- First gear of a small steering gearbox, fixed on the motor's shaft.
- Datum: the motor's mounting face.
- Motor shaft: 2.3 mm round, plain, ending at 15 mm.
- Drives an acetal wheel: 52 teeth, module 0.7, 20°, straight flanks, shifted in by 0.35 modules, 37.2 mm across its tips, 21.7 mm away, from 8 to 14 mm. Reduction 5.2 : 1.
- When a motor is changed, the pinion leaves with it through a 10.1 mm hole in the case.
- 5,000 rpm in both directions; 12 mN m at most.
- Greased; 50,000 a year.

5.2 : 1 with 52 teeth leaves 10 here. So few teeth would be badly undercut, so they are shifted outward by 0.35 modules, which thickens their roots. The tips come to 8.8 mm across and pass the 10.1 mm hole.

The load is small, 0.012 / 0.0035 = 3.4 N at the teeth. This is the fastest gear, however, and it must grip a thin shaft without a key. Steel holds a press fit where plastic would creep: the bore is 0.02 mm under the shaft, with 1.7 mm of metal left below the tooth roots.

Pressing and sintering gives finished teeth at this volume with no cutting. It needs a constant section along the axis, so the flanks are straight, as the wheel's are. The pinion is 8 mm long and overlaps the 6 mm wheel by 1 mm at each end. A chamfer at the motor's end leads the shaft in.

CAD program (FreeCAD, mm):

```python
"""Motor pinion. Z = 0 lies 5.5 mm in front of the motor's mounting face, and +Z points away from the motor."""

import FreeCAD as App
import Part
from FreeCAD import Vector
from math import acos, cos, degrees, pi, radians, sin, tan


def polar(r, angle):
    return Vector(r * cos(radians(angle)), r * sin(radians(angle)), 0)


MESH_1 = (0.7, 10, 52, 0.95)
PRESSURE_ANGLE, SHIFT, BACKLASH = 20, 0.35, 0.2  # shift and backlash in modules; pinions are shifted outward, wheels inward
PINION_ADDENDUM, TIP_CLEARANCE = 0.95, 0.3
MOTOR_PINION_Z = (1.5, 9.5)
COLUMN_AT = (0, 0)
MOTOR_SHAFT_D = 2.3
PINION_PRESS = 0.02


def lead_in(at, d, z, size=0.4):
    """Chamfer at the mouth of a bore that runs up from z."""
    r = d / 2 + size + 0.1
    height = size + 0.2
    return Part.makeCone(r, r - height, height, Vector(*at, z - 0.1))


def gear_sizes(mesh, pinion):
    """Module, teeth, shift and root radius."""
    module, teeth, shift = mesh[0], mesh[1 if pinion else 2], SHIFT if pinion else -SHIFT
    dedendum = (mesh[3] if pinion else PINION_ADDENDUM) + TIP_CLEARANCE
    return module, teeth, shift, module * (teeth / 2 + shift - dedendum)


def spline(points, parameters):
    curve = Part.BSplineCurve()
    curve.interpolate(Points=points, Parameters=parameters)
    return curve.toShape()


def tooth_outline(mesh, pinion):
    """Involute teeth with round roots, one of them on +X."""
    module, teeth, shift, root = gear_sizes(mesh, pinion)
    pitch, angle = module * teeth / 2, radians(PRESSURE_ANGLE)
    base, tip = pitch * cos(angle), pitch + module * ((PINION_ADDENDUM if pinion else mesh[3]) + shift)
    foot = max(base, root + 0.3 * module)

    def half_tooth(r):
        roll = acos(min(base / r, 1))
        return degrees((pi / 2 + 2 * shift * tan(angle)) / teeth + tan(angle) - angle - tan(roll) + roll - BACKLASH * module / 4 / pitch)

    radii = [foot + (tip - foot) * share for share in (0, 0.15, 0.4, 0.7, 1)]
    edges = []
    for k in range(teeth):
        at, step = 360 * k / teeth, 360 / teeth
        up = [polar(r, at - half_tooth(r)) for r in radii]
        down = [polar(r, at + half_tooth(r)) for r in radii[::-1]]
        edges += [
            spline(up, [0.0, 0.15, 0.4, 0.7, 1.0]),
            Part.Arc(up[-1], polar(tip, at), down[0]).toShape(),
            spline(down, [0.0, 0.3, 0.6, 0.85, 1.0]),
            Part.Arc(down[-1], polar(root, at + step / 2), polar(foot, at + step - half_tooth(foot))).toShape(),
        ]
    return Part.Face(Part.Wire(edges))


def toothed(mesh, pinion, z0, z1):
    """A solid gear from z0 to z1."""
    outline = tooth_outline(mesh, pinion)
    outline.translate(Vector(0, 0, z0))
    return outline.extrude(Vector(0, 0, z1 - z0))


z0, z1 = MOTOR_PINION_Z
bore_d = MOTOR_SHAFT_D - PINION_PRESS

pinion = toothed(MESH_1, True, z0, z1)
pinion = pinion.cut(Part.makeCylinder(bore_d / 2, z1 - z0, Vector(*COLUMN_AT, z0)))
pinion = pinion.cut(lead_in(COLUMN_AT, bore_d, z0, 0.3))

result = pinion
Part.show(result)
```
